Needed: the lid over the filler of a floor scrubber's water tank. It keeps dirt out and holds no pressure. It should be dark, but let the water be seen. Datum: the point of the body's surface square above the hinge pin, on the centre line; x rearward, y to either side, mm.

- It lies in a recess 12 deep, flush with the body.
- Recess front edge: (-122, 0), (-89, 115), (-43, 155), (44, 186). Rear edge: (8, 0), (17, 114), (51, 185). The recess's wall is square to the body's surface. In the middle of the front edge a bay for the fingers, 72 wide, reaches 27 further forward.
- Body surface on the centre line: 642 above the floor at x -106, 712 at x -26. At y 222 it is 92 and 141 lower.
- A hinge leaf, 22 wide, is fixed under it; the pin lies 8 below the body's surface.
- The recess may vary by a few millimetres.
- Knocks from buckets; detergent.
- 400 a year.

The lid must follow a surface that curves both ways, and only 400 are needed. One sheet of tinted polycarbonate formed over a single tool gives that shape; an injection mould this wide would be much work for so plain a piece. Polycarbonate takes knocks well. Whether so dark a tint still shows the water, and whether the sheet stands the detergent, must be tested.

The sheet is 4 mm, so its underside clears the recess floor by 8 mm. That leaves room for the hinge, whose pin lies halfway between the two. But the hinge turns freely and doesn't hold the front up: by itself it lets the closed lid sink until its front edge lies on the floor, about 8 mm below flush. So two self-adhesive rubber buffers 8 mm high are stuck under the lid, at (-75, 90) and (-75, -90), and stand on the recess floor.

The edge is routed after forming, which keeps the outline independent of how the sheet stretched. Seen from above, I leave 5 mm to the recess at the front and sides and 6 mm at the rear. The edge is cut upright, but the recess's wall is square to the sloping surface, so at the front and sides the lid's lower edge, rounded as it is, comes within about 4 mm of it. That is still enough for a moulded tank that shrinks a little more or less, as both sides share the difference. The upright cut also leaves the lower edge sharp, about 45° at the front and 30° at the sides, and fingers lift the lid by it, so it is rounded to 1 mm after routing. Corners are rounded to 7 mm. There are no holes: the hinge leaf is bonded on.

The model below is the sheet alone, without the two buffers.

The part in build123d (millimetres):

```python
"""Nose lid. Here z = 0 is the floor, and the brief's datum lies at (-234, 0, 732)."""

import math
from bisect import bisect
from functools import cache
from build123d import *

UP = (0, 0, 1)
REAR = (1, 0, 0)
RIGHT = (0, 1, 0)
ROOF = [(-470, 490, 470, 0.3), (-440, 530, 497, 0.3), (-400, 578, 524, 0.3), (-340, 642, 550, 0.3), (-260, 712, 571, 0.32), (-180, 770, 590, 0.36), (-50, 844, 639, 0.44),
        (80, 894, 697, 0.53), (200, 923, 753, 0.6), (340, 940, 821, 0.66), (470, 944, 884, 0.7)]
ROOF_EDGE = 222
LID_T = 4
LID_GAP = 5
LID_REAR_GAP = 6
TOP_LID_REAR, TOP_LID_FRONT = [(209, 167), (194, 100), (186, 0)], [(-30, 184), (-59, 127), (-73, 74), (-79, 0)]
NOSE_LID_REAR, NOSE_LID_RIM = [(-183, 185), (-205, 150), (-217, 114), (-224, 66), (-226, 0)], [(-130, 200), (-190, 186), (-277, 155), (-323, 115), (-346, 69), (-356, 0)]
LID_CORNER = 7
LID_EDGE_R = 1  # of the lower edge, by which fingers lift the lid


def at(x, y, z, way=UP, x_dir=None):
    """A place whose z points along way: for a screw, out of the work."""
    return Plane((x, y, z), x_dir or (RIGHT if abs(Vector(way).normalized().X) > 0.99 else Vector(REAR) - Vector(way).normalized() * Vector(way).normalized().X), way).location


def through(rows, x):
    """The smooth curve through a table's rows, read at x."""
    k = min(max(bisect([r[0] for r in rows], x) - 1, 0), len(rows) - 2)
    a, b, before, after = rows[k], rows[k + 1], rows[max(k - 1, 0)], rows[min(k + 2, len(rows) - 1)]
    h = b[0] - a[0]
    t = (x - a[0]) / h
    return [(1 + 2 * t) * (1 - t) ** 2 * p + t * t * (3 - 2 * t) * q + h * t * (1 - t) * ((1 - t) * (q - o) / (b[0] - before[0]) - t * (r - p) / (after[0] - a[0]))
            for o, p, q, r in zip(before[1:], a[1:], b[1:], after[1:])]


def on_roof(x, y, inset=0):
    """The place that lies inset under the roof at x, y, with z out of it."""
    def height(x, y):
        top, edge, arch = through(ROOF, x)
        return top - (top - edge) * (arch * (y / ROOF_EDGE) ** 2 + (1 - arch) * (y / ROOF_EDGE) ** 4)
    normal = Vector(height(x - 1, y) - height(x + 1, y), height(x, y - 1) - height(x, y + 1), 2).normalized()
    return at(*(Vector(x, y, height(x, y)) - normal * inset), normal)


def both_sides(corners):
    """Corners and their mirror images in the second coordinate, in one run."""
    return [*corners, *[(u, -v, *radius) for u, v, *radius in corners[::-1] if v]]


def upward(face, z0, z1):
    """A plan (x, y) drawn out from z0 to z1."""
    return Solid.extrude(Pos(0, 0, z0) * face, (0, 0, z1 - z0))


@cache
def roof(inset=0):
    """All that lies more than inset under the roof."""
    grid = [[on_roof(x, 245 * math.sin(k / 9) / math.sin(12 / 9), inset).position for k in range(-12, 13)] for x in range(-470, 471, 47)]
    ribs = [Wire(Edge.make_spline(row, parameters=list(range(25)))) for row in grid]
    return Solid.extrude(Shell.make_loft(ribs).face(), (0, 0, -1000))


def lid_plan(lid, grow=0, rear=0, corner=12):
    """A lid's recess seen from above, grown by grow, with its rear edge moved back by rear."""
    back, front = (TOP_LID_REAR, TOP_LID_FRONT) if lid == "top" else (NOSE_LID_REAR, NOSE_LID_RIM)
    with BuildSketch() as sketch:
        with BuildLine():
            rim = Spline(*both_sides(front))
            if lid == "top":
                edge = Spline(*both_sides([(x + rear, y) for x, y in back]))
                Line(rim @ 0, edge @ 0)
                Line(rim @ 1, edge @ 1)
            else:
                Line(rim @ 0, rim @ 1)
        make_face()
        if lid == "nose" and rear:
            with BuildLine():
                edge = Spline(*both_sides([(x + rear, y) for x, y in [(-154, 215), *back]]))
                Polyline(edge @ 0, (0, 215), (0, -215), edge @ 1)
            make_face(mode=Mode.SUBTRACT)
        if grow < 0:
            offset(amount=grow)
        fillet(sketch.vertices(), corner)
    face = sketch.face()
    return face if face.normal_at().Z > 0 else -face


def lid_outline(lid):
    return lid_plan(lid, -LID_GAP, LID_GAP - LID_REAR_GAP, LID_CORNER)


lid = "nose"

with BuildPart() as part:
    add(upward(lid_outline(lid), 540, 1000))
    add(roof(0), mode=Mode.INTERSECT, clean=False)
    add(roof(LID_T), mode=Mode.SUBTRACT, clean=False)
    underside = part.faces().filter_by(lambda f: f.normal_at().Z < -0.5)[0]
    add(part.solid().fillet(LID_EDGE_R, underside.edges()), mode=Mode.REPLACE, clean=False)

result = part.part
```
